- Holds the two ball bearings of a small robot joint in a plastic frame; three joints of each arm use it.
- Datum: joint axis, Z 0 at the running gap, Z toward the moving link.
- Bearings: 30 × 37 × 4 mm, at Z −0.5 to −4.5 and −7 to −11. A nut on the hub pulls their inner races together.
- Frame: a cup 52.6 mm across with its floor at Z −11. Six M2.5 screws come up through the floor on a 45 mm circle, the first at 30°, and reach 4.4 mm past it.
- In one joint the hub carries a 3 mm pin on a 44 mm circle, at 330° when the joint is at zero. The pin's end is at Z −2.5, and it must be stopped at ±170°.
- The frame has a zero mark at 0° to line up with.
- Loads: 1.5 N m of tilt, and 2.9 N m on the stop.
- Frame may reach 65 °C; 6,000 a year.

A plastic seat would loosen on the bearings as it warms, so the ring is 6061-T6, turned from tube. Both seats are bored 0.01 mm under 37 mm, for a light press. Aluminium loosens too, but far less: from 20 to 65 °C it outgrows the steel races by 37 × 45 × 0.0000116 = 0.019 mm, so the press is gone at about 43 °C and the races are 0.009 mm loose at 65 °C. Outer races that stand still may sit so: the usual H7 seat is up to 0.025 mm over size. A land 2.5 mm wide between them backs both outer races, so the nut can preload the pair. Tilt puts about 1.5 / 0.0065 = 230 N on each bearing.

The outside is 52.3 mm, which drops into the cup with 0.26 mm of play. Six M2.5 threads, 6.5 mm deep, take the screws from below.

The stop is an arc groove in the top face, 4 mm wide and 3 mm deep. That leaves 1 mm under the pin and 0.5 mm on each side. Its ends meet the pin at ±170°, with about 4.6 mm of metal between them. The stop load is 2.9 / 0.022 = 132 N. Five of the six screws' core holes just break into the groove, which does no harm. A nick in the rim at 0° is set to the frame's mark.

The model, in build123d:

```python
"""Small bearing ring."""

import math
from collections import namedtuple
from build123d import *

DRAFT = 0.6
LEAN = math.tan(math.radians(DRAFT))
MARK_DEPTH = 0.5
Thread = namedtuple("Thread", "head key clear pitch")
METRIC = {2.5: Thread(4.5, 2, 2.9, 0.45), 3: Thread(5.5, 2.5, 3.4, 0.5), 4: Thread(7, 3, 4.5, 0.7), 5: Thread(8.5, 4, 5.5, 0.8)}
Nut = namedtuple("Nut", "thread nose outside flats")
NUT_M35, NUT_M30 = Nut(35, 37.6, 40.5, 38), Nut(30, 32.2, 35, 33)
Crank = namedtuple("Crank", "pin web eye")
Size = namedtuple("Size", "name radius bore race outside width land nut window flange passage screw crank ring_circle face_circle radials")
LARGE = Size("large", 38, 35, 38.8, 47, 7, 1.5, NUT_M35, 43.8, 68, 28, 3, Crank(12, 5.5, 16), 59, 49, (30, 60, 120, 150, 210, 240, 300, 330))
SMALL = Size("small", 29, 30, 32.4, 37, 4, 2.5, NUT_M30, 36.2, 50, 24, 2.5, Crank(8.5, 4, 15), 45, 0, (45, 135, 225, 300))
BEARING_TOP = -0.5
SEAT_GRIP = 0.01
RING_SCREWS, LAND_HEIGHT, RING_PLAY = 6, 1, 0.26
CUP_WALL = 2.7
RING_TAP = {2.5: 6.5, 3: 8.5}
DRILL_PAST = 1.5
EndStop = namedtuple("EndStop", "pin circle angle")
END_STOPS = {LARGE: EndStop(4, LARGE.ring_circle, 315), SMALL: EndStop(3, 44, 330)}
STOP_TRAVEL, GROOVE_DEPTH, GROOVE_PLAY = 170, 3, 0.5


def seat(size):
    """The level of the bearings' inner end. Z 0 is at the running gap."""
    return BEARING_TOP - 2 * size.width - size.land


def polar(d, angles):
    return [(d / 2 * math.cos(math.radians(a)), d / 2 * math.sin(math.radians(a))) for a in angles]


def spaced(count):
    return [(k + 0.5) * 360 / count for k in range(count)]


def ring_holes(size):
    return polar(size.ring_circle, spaced(RING_SCREWS))


def groove_arc(size):
    """Start, middle and end of the centre line of a ring's groove."""
    stop = END_STOPS[size]
    half = STOP_TRAVEL - math.degrees(2 * GROOVE_PLAY / stop.circle)
    return polar(stop.circle, (stop.angle - half, stop.angle, stop.angle + half))


def groove_width(size):
    return END_STOPS[size].pin + 2 * GROOVE_PLAY


def pin(d, z0, z1, at=(0, 0), lean=LEAN):
    """A round of diameter d at z0 that widens toward z1."""
    plane, height = Plane((*at, z0), x_dir=(0.6, 0.8, 0), z_dir=(0, 0, z1 - z0)), abs(z1 - z0)
    return Solid.make_cone(d / 2, d / 2 + lean * height, height, plane) if lean else Solid.make_cylinder(d / 2, height, plane)


def rod(d, z0, z1, at=(0, 0)):
    return pin(d, z0, z1, at, 0)


def tapped(d, depth):
    """A blind thread down from z = 0, over its deeper core hole."""
    return rod(d, 1, -depth) + rod(d - METRIC[d].pitch, 0, -depth - DRILL_PAST)


def ring_outside(size):
    r = size.radius - CUP_WALL - RING_PLAY / 2
    return [(r - 0.5, seat(size)), (r, seat(size) + 0.5), (r, BEARING_TOP)]


def ring_seat(size, way):
    """(radius, z) of the inner (1) or outer (-1) seat, from its mouth to the land."""
    r, mouth = (size.outside - SEAT_GRIP) / 2, seat(size) if way > 0 else BEARING_TOP
    return [(r + 0.3, mouth), (r, mouth + way * 0.3), (r, mouth + way * size.width), (r - LAND_HEIGHT, mouth + way * size.width)]


def ring_mark(size):
    """The centre of a nick in a grooved ring's rim, which is set to the frame's zero mark."""
    return ring_outside(size)[-1][0] - MARK_DEPTH + groove_width(size) / 2, 0


size = SMALL

with BuildPart() as ring:
    with BuildSketch(Plane.XZ):
        Polygon(*ring_outside(size), *ring_seat(size, -1), *ring_seat(size, 1)[::-1], align=None)
    revolve(axis=Axis.Z)
    add([Pos(*p, seat(size)) * Rot(180, 0, 0) * tapped(size.screw, RING_TAP[size.screw]) for p in ring_holes(size)], mode=Mode.SUBTRACT)
    if size in END_STOPS:
        with BuildSketch(Plane.XY.offset(BEARING_TOP)):
            SlotArc(Edge.make_three_point_arc(*groove_arc(size)), groove_width(size))
        extrude(amount=-GROOVE_DEPTH, mode=Mode.SUBTRACT)
        add(rod(groove_width(size), BEARING_TOP - GROOVE_DEPTH, BEARING_TOP, ring_mark(size)), mode=Mode.SUBTRACT)

result = ring.part
```
